This hub joins a wooden belt pulley to the end of a steel axle. The pulley is 9 mm thick, with a 14 mm bore and two blind 3.2 mm holes, 5 mm deep, 13 mm either side of its centre. Measured back from the pulley's inner face, the 8 mm axle ends at 11 mm, with a 3 mm cross hole at 16 mm. A bearing's face lies at 32.9 mm, behind a cover with a 19 mm opening that starts at 26.5 mm; the hub turns with the axle and must touch neither. A board with a 40 mm hole surrounds the hub from 2 to 8 mm. The belt slips at about 1.3 N m. The pulley must come off from the front with one key, and tightening it must not crush the wood. Make 100 a year.

Wood should locate and drive the pulley but not take the screw's full clamp. The hub's pilot is 13.9 mm across and turned 9.5 mm long, then faced at fitting to 0.1 mm less than its own pulley is thick. A large-headed M8 screw, in a thread tapped 15 mm deep before the facing, nips the wood by that 0.1 mm and then bottoms on metal. A pilot fixed at 8.9 mm would do so only for a pulley of 9.0 mm: plywood sold as 9 mm can be up to about 0.5 mm thicker, which the screw would crush, or a few tenths thinner, which would sit loose. The thickest pulley, 9.5 mm, needs a pilot of 9.4 mm, so 9.5 mm leaves something to face on every hub. Measure each pulley at its bore, face its hub's pilot to suit, break the edge again, and keep the two together.

Drive comes from two 3 mm spring pins in the flange: 1.3 N m over 26 mm is 50 N each, or about 4 MPa on the plywood over 4 mm of pin. The 36 mm flange backs the pulley and still turns freely inside the 40 mm hole.

Behind it, a 16 mm boss enters the 19 mm opening and stops at 31 mm, 1.9 mm short of the bearing. The length gives the axle 20 mm of bore, with a cross hole for its pin.

All of it is round, so it is turned from 6061 aluminium, then drilled in a jig.

The model, in CadQuery:

```python
"""Pulley hub. The pulley seats on z = 0, centred by the pilot and driven by two pins; once the pilot is faced to 0.1 mm less than its own pulley, the screw bottoms on it before it crushes the wood"""

import cadquery as cq

T = 6.35
INNER_SIZE = 355.6
INNER_SHIFT = 4
AXLE_D = 8
LEAD_IN = 0.5
HUB_BOSS_D = 16
HUB_H = 16
STUB_L = 68
PIN_D = 3
PIN_AT = 5
BELT_PLANE = 235
PULLEY_T = 9
PULLEY_BORE, PILOT_FIT, PILOT_SPARE, PULLEY_TAP_L = 14, 0.1, 0.5, 15  # the spare length is for facing the pilot to its own pulley
PULLEY_FLANGE_D = 36
PULLEY_FLANGE_T = 4
PULLEY_HUB_L = 31
DRIVE_PIN_R = 13
PULLEY_SEAT = HUB_H + T + BELT_PLANE - PULLEY_T / 2 - INNER_SIZE / 2 + INNER_SHIFT  # from the inner end of its stub axle
DRIVE_PINS = [(-DRIVE_PIN_R, 0), (DRIVE_PIN_R, 0)]

PILOT_D, PILOT_L, STUB_END = PULLEY_BORE - PILOT_FIT, PULLEY_T + PILOT_SPARE, STUB_L - PULLEY_SEAT

cross_hole = (
    cq.Workplane("XZ", origin=(0, 0, STUB_END - PIN_AT))
    .circle(PIN_D / 2)
    .extrude(HUB_BOSS_D, both=True)
)

hub = (
    cq.Workplane("XY")
    .circle(PILOT_D / 2)
    .extrude(PILOT_L)
    .faces(">Z")
    .edges()
    .chamfer(LEAD_IN)
    .faces("<Z")
    .workplane()
    .circle(PULLEY_FLANGE_D / 2)
    .extrude(PULLEY_FLANGE_T)
    .faces("<Z")
    .workplane()
    .circle(HUB_BOSS_D / 2)
    .extrude(PULLEY_HUB_L - PULLEY_FLANGE_T)
    .faces(">Z")
    .workplane()
    .hole(6.8)
    .faces(">Z")
    .workplane()
    .hole(8, PULLEY_TAP_L)  # M8
    .faces("<Z")
    .workplane()
    .cskHole(AXLE_D, AXLE_D + 2 * LEAD_IN, 90, PULLEY_HUB_L + STUB_END)
    .faces(">Z")
    .workplane()
    .pushPoints(DRIVE_PINS)
    .hole(PIN_D)
    .cut(cross_hole)
)

result = hub
```
